This is the front half of the cover round a delivery robot's drum-shaped base. It takes knocks from trolleys and shoes, and may be driven against a wall with 290 N. It must come off with the body in place. Volume: 2,000 a year.

Heights are from the floor, x and y from the base's axis, front negative. The base plate's underside is at 50 and has M4 threads at x ±205, y −108 and x ±110, y −204. The deck's underside is at 302, with 4 mm pins at the same four places, standing 6 mm down. Both plates have a 246 mm radius, notched round these points.

The front caster sweeps to 247 mm from the axis. A rear half meets yours at y = 0 with a 0.8 mm gap. A hatch 179 mm wide fills the front from 126 upward, also with 0.8 mm gaps. The cover above starts at 318.6, radius 254. Stay within a 300 mm radius and at least 30 mm off the floor.

A curved, visible cover at 2,000 a year suits a moulding: ABS with a 3 mm wall, coloured through, so scratches don't show another colour. The mould opens forward.

The drum has a 263 mm radius and runs from 42 to 318 mm. Its lower rim rolls in to 252 mm, which leaves 249 mm inside, 2 mm clear of the caster. A groove 0.8 mm deep marks the top of the roll. The hatch opening is 180.8 mm wide and open at the top, with an unbroken band below it.

Eight lugs lie under the two plates. To fit the skirt, lift it until the deck's pins enter the four upper lugs, then drive four screws from below. Nothing above has to move. If all eight share the 290 N, each takes 36 N.

The lugs thicken toward the wall for draft. Their 4.5 mm holes run across the mould's opening direction, so they are drilled afterwards in a jig.

CAD program (build123d, mm):

```python
"""Front skirt."""

from functools import cache
from build123d import *

SIDES = (-1, 1)
WALL = 3
SEAM = 0.8
CLEAR = {3: 3.4, 4: 4.5, 5: 5.5, 6: 6.6, 8: 9}
BASE_R = 263
SKIRT = [(252, 42), (259, 57), (BASE_R, 75), (BASE_R, 272), (254, 318)]
SKIRT_GROOVE = (1.5, 0.8)  # radius and depth of the line above the rolled rim
HATCH_HALF, HATCH_Z = 90, 126
PLATE_Z = 50
PLATE_T = 4
PLATE_TOP = PLATE_Z + PLATE_T
PILLAR_L = 248
DECK_Z = PLATE_TOP + PILLAR_L


def both(*points):
    """Each point on the left, then on the right."""
    return [(s * p[0], *p[1:]) for s in SIDES for p in points]


TOP_LUGS = {s: both((205, s * 108), (110, s * 204)) for s in SIDES}  # front skirt -1, rear skirt 1
LOW_LUGS = {-1: TOP_LUGS[-1], 1: [*TOP_LUGS[1][::2], (0, 232)]}


def level(z):
    return Plane.XY.offset(z)


def across(y):
    """The plane at y, drawn in (x, z); it faces the front."""
    return Plane.XZ.offset(-y)


def oblong(w, h, radius=0.0, at=(0, 0)):
    with BuildSketch() as sketch, Locations(at):
        RectangleRounded(w, h, radius) if radius else Rectangle(w, h)
    return sketch.sketch


def discs(d, points=((0, 0),)):
    with BuildSketch() as sketch, Locations(*points):
        Circle(d / 2)
    return sketch.sketch


def pierce(plane, depth, *patterns):
    """Holes in the part being built; each pattern is (diameter, points)."""
    for d, points in patterns:
        extrude(plane * discs(d, points), depth, mode=Mode.SUBTRACT)


def lug(x, y, z, toward, up, within):
    """A lug on the part being built: it lies on a plate at z and runs along y to the wall."""
    stations = [(-8, 14, WALL - 0.2), (-1, 14.4, WALL), (1.8, 14.6, WALL), (70, 18, WALL + 1.3)]
    add(Solid.make_loft([(across(y + toward * s) * oblong(w, t, at=(x, z + up * WALL / 2))).wire() for s, w, t in stations], True) & within)


@cache
def drum(inset=0.0):
    """The skirt's body; set in, it runs past both rims."""
    rows, past = [(r - inset, z) for r, z in SKIRT], 40 * bool(inset)
    low, high = (rows[0][0], rows[0][1] - past), (rows[-1][0], rows[-1][1] + past)
    with BuildPart() as part:
        with BuildSketch(Plane.XZ):
            with BuildLine():
                ThreePointArc(*rows[:3])
                Polyline(*dict.fromkeys([*rows[2:], high, (0, high[1]), (0, low[1]), low, rows[0]]))
            make_face()
        revolve(axis=Axis.Z)
    return part.part


def hatch_outline(grow):
    return oblong(2 * (HATCH_HALF + grow), 300 + 2 * grow, 8, (0, HATCH_Z + 150))


def skirt_half(end, drilled):
    """It is lifted onto pins under the deck and screwed from below, so it comes off with the body in place."""
    with BuildPart() as part:
        add(drum())
        add(drum(WALL), mode=Mode.SUBTRACT)
        radius, depth = SKIRT_GROOVE
        revolve(Plane.XZ * discs(2 * radius, [(BASE_R + radius - depth, SKIRT[2][1])]), Axis.Z, mode=Mode.SUBTRACT)
        split(bisect_by=Plane((0, end * SEAM / 2, 0), z_dir=(0, end, 0)))  # seam at the sides
        for x, y in TOP_LUGS[end]:
            lug(x, y, DECK_Z, end, -1, drum(2))
        for x, y in LOW_LUGS[end]:
            lug(x, y, PLATE_Z, end, -1, drum(2))
        if drilled:
            pierce(level(DECK_Z), -WALL, (CLEAR[4], TOP_LUGS[end]))
            pierce(level(PLATE_Z), -WALL, (CLEAR[4], LOW_LUGS[end]))
    return part.part


drilled = True

with BuildPart() as part:
    add(skirt_half(-1, drilled))
    extrude(Plane.XZ * hatch_outline(SEAM / 2), 300, mode=Mode.SUBTRACT)

result = part.part
```
